- One of four supports on a track's carriage that carry a heavy robot's foot in a common plane.
- Datum: robot's axis (x along the track, y across) and the carriage deck's top (z = 0).
- This support takes two M20 robot bolts, at (271.2, -244.2) and (224.7, -287.6), and a 20 mm dowel at (316, -210).
- The deck below is 30 mm steel, tapped M20 in line with both bolts.
- A fixed cover's edge passes at y = -325.
- The robot's face may lie at most 52 mm above the deck.
- An emergency stop puts 45 kN m on the foot, or about 31 kN of pull on one bolt.
- The four faces must be flat together after all welding.
- Quantity: 80 a year.

A raised pad means that only four small faces need milling to one plane, not the whole deck. It is laser-cut from 25 mm S235, welded to the deck, relieved, and milled to 20 mm together with the other three. The 5 mm of spare height takes up the deck's distortion.

The pad is 260 x 220 mm, centred at (225, -210). Its outer edge lies at y = -320, 5 mm inside the passing cover and 32 mm beyond the outer bolt's centre.

Both bolt holes are tapped M20 through pad and deck in one pass after welding, so the bolts continue into the deck's threads. They need to: a tightened M20 bolt of class 8.8 pulls with about 130 kN, far more than the emergency stop's 31 kN. The pad's own 20 mm of thread would see 130,000 / (π × 20 × 20 × 0.75) = 138 MPa, and S235 yields in shear at about 130 MPa. With 10 mm more in the deck it is 92 MPa, so the bolts must reach at least 30 mm below the pad's face. The dowel hole sits 91 mm from the pad's middle with 29 mm of steel outside it, and locates the robot so the bolts need only clamp.

The part in build123d (millimetres):

```python
"""Right robot pad."""

import math
from build123d import *

PAD_L = 260
PAD_W = 220
PAD_T = 20
PAD_AT = (225, 210)
ROBOT_PCD, ROBOT_ANGLES, ROBOT_DOWEL, ROBOT_DOWEL_AT = 730, (42, 52), 20, (316, 210)  # robot foot: 8 x M20 on PCD 730
ROBOT_BOLTS = [(ROBOT_PCD / 2 * math.cos(math.radians(a)), ROBOT_PCD / 2 * math.sin(math.radians(a))) for a in ROBOT_ANGLES]


def pad_holes(hand):
    """The robot's two bolts and its dowel, from the middle of the pad."""
    return [(x - PAD_AT[0], hand * (y - PAD_AT[1])) for x, y in (*ROBOT_BOLTS, ROBOT_DOWEL_AT)]


hand = -1

*bolts, dowel = pad_holes(hand)
with BuildPart() as plate:
    with BuildSketch():
        RectangleRounded(PAD_L, PAD_W, 2)
    extrude(amount=PAD_T)
    with Locations(*bolts):
        Hole(20 / 2)
    with Locations(dowel):
        Hole(ROBOT_DOWEL / 2)

result = plate.part
```
